At the bow of an underwater vehicle, a crossbar on each side ties the outer skid plate to the rib inboard of it, and takes the knock when the vehicle noses up to a structure.

- The two plates are upright 6061, with their facing sides 178 mm apart.
- From the bar's axis, the deck's underside is 45 mm above.
- The outer plate backs the bar's whole end. The rib's nose slopes at 50° and passes 6.5 mm behind the axis, and its top corner is rounded to 22 mm radius, so it backs about a third of the bar's edge.
- Load: the vehicle's weight, 24 kN, pushing aft at mid-length.
- Sea water to 2,000 m; the frame is welded and painted.
- 24 a year.

Along its length a round tube has no corner to catch on a structure, and it can be sawn from stock. It is 6061, so it welds to its neighbours without a second metal in the joint. An 80 mm tube leaves 5 mm under the deck.

With a 5 mm wall its section modulus is 20,800 mm³. Taking the ends as free to turn, 24 kN at mid-length gives 24,000 × 178 / 4 = 1.07 million Nmm, or 51 MPa; welded 6061 stands about 110. The ends are sawn square at 178 mm. At the rib some 87 mm of the edge can be welded, on the aft side, toward which the knock pushes. Two 9 mm flooding holes lie 30 mm from the ends.

At the rib a plain sawn tube would snag: about two thirds of its end would stand open there, up to 46 mm proud of the rib's nose, and could catch a rope or an edge. So a 5 mm disc of 6061 closes the bore at that end. It is bevelled, let in flush, welded round and dressed flat to lie against the rib, and the tube's outer edge is rounded to 3 mm. The end still stands proud, but a rope meets only a flat face and a round edge to slide off. As the disc is whole, the same bar fits to port and to starboard; a plate cut to the opening would be handed. The rib covers the top of the disc, so the air leaves by a third 9 mm hole, in the top of the tube 30 mm from the rib, through the 5 mm under the deck.

The model, in CadQuery:

```python
"""Side nose bar, drawn on end: z = 0 is the outer plate's face, and z runs inboard.

In the vehicle +x points up, so the flooding holes, on the side that is called AFT here, face down.
The air hole, on the side that is called FORE, faces up.
"""

import cadquery as cq

PLATE = 20
RUNNER_Y = 555
SILL_T = 12
SILL_Y = RUNNER_Y - SILL_T
FLOOD_D, FLOOD_AT = 9, 30  # holes that let closed sections fill and drain
STRINGER_Y = (160, 345)
NOSE_D = 80
NOSE_WALL = 5
END_DISC_T, END_ROUND = 5, 3  # the disc that closes the bore at the rib, and the rounding of the tube's edge there

d = NOSE_D
wall = NOSE_WALL
length = SILL_Y - STRINGER_Y[1] - PLATE

part = (
    cq.Workplane("XY")
    .circle(d / 2)
    .extrude(length)
    .faces(">Z")
    .edges()
    .fillet(END_ROUND)
    .faces("<Z")
    .workplane()
    .hole(d - 2 * wall, length - END_DISC_T)
)

flood_holes = (
    cq.Workplane("YZ", origin=(-d / 2, 0, 0))
    .pushPoints([(0, FLOOD_AT), (0, length - FLOOD_AT)])
    .circle(FLOOD_D / 2)
    .extrude(wall + 1)
)

# lets the air out
air_hole = (
    cq.Workplane("YZ", origin=(d / 2, 0, length - FLOOD_AT))
    .circle(FLOOD_D / 2)
    .extrude(-(wall + 1))
)

result = part.cut(flood_holes).cut(air_hole)
```
